On each side of a tracked robot, one piece ties the drive to the welded chassis. It fills the 320 mm between a lower and an upper rail, flush with their outer faces. Measured from the drive's axis, the lower rail is 225 mm below and the upper one 95 mm above. The drive's housing centres by a spigot of 149.9 mm diameter and 10 mm length, and is held from outside by six M10 screws on a 176 mm circle, two of them level with the axis. A thin side cover needs four M6 screws, 120 mm ahead of and behind the axis, at 55 mm above and 185 mm below it. An emergency stop brings 500 N m of torque, and ruts add 860 N m that tilts the axis up or down. Yearly need: 40.

Tilting decides the thickness. The rails hold the plate top and bottom, so at the lower screws, 76 mm below the axis, it still carries 860 × 149 / 320 = 400 N m. Over 270 mm of width less two screw holes, 10 mm of steel sees about 96 MPa. At 6 mm it would see about 267 MPa and yield. Ten millimetres also gives the M10 screws a full diameter of thread, and matches the spigot.

S235 suits, since the plate is welded to both rails. The laser cuts the outline and the 150.3 mm bore, which leaves the spigot 0.4 mm of play. The screw holes are drilled and tapped for a clean thread.

The width of 270 mm leaves 12 mm of steel outside the cover's screw holes. Above the bore, 20 mm remains below the upper rail.

CAD program (build123d, mm):

```python
"""Drive plate."""

import math
from build123d import *

AXLE_Z = 445
HUB_SPIGOT = (149.9, 10)
HUB_PCD = 176
TUBE = 40
CHASSIS_Z = (180, 580)
FLOOR_Z, ROOF_Z = CHASSIS_Z[0] + TUBE, CHASSIS_Z[1] - TUBE
MID_Z = sum(CHASSIS_Z) / 2
POST_SCREWS_Z = (MID_Z - 120, MID_Z, MID_Z + 120)
PLATE_L, PLATE_T, PLATE_SCREWS = 270, 10, [(x, z) for x in (-120, 120) for z in POST_SCREWS_Z[::2]]


def circle(pcd, count, start=0):
    return [(pcd / 2 * math.cos(a), pcd / 2 * math.sin(a)) for a in (math.radians(start + 360 * k / count) for k in range(count))]


def pierce(points, d):
    """Round holes in the sketch in hand."""
    with Locations(*points):
        Circle(d / 2, mode=Mode.SUBTRACT)


POST_L = ROOF_Z - FLOOR_Z

with BuildPart() as plate:
    with BuildSketch():
        with Locations((0, MID_Z - AXLE_Z)):
            Rectangle(PLATE_L, POST_L)
        pierce([(0, 0)], HUB_SPIGOT[0] + 0.4)
        pierce(circle(HUB_PCD, 6), 10)
        pierce([(x, z - AXLE_Z) for x, z in PLATE_SCREWS], 6)
    extrude(amount=PLATE_T / 2, both=True)

result = plate.part
```
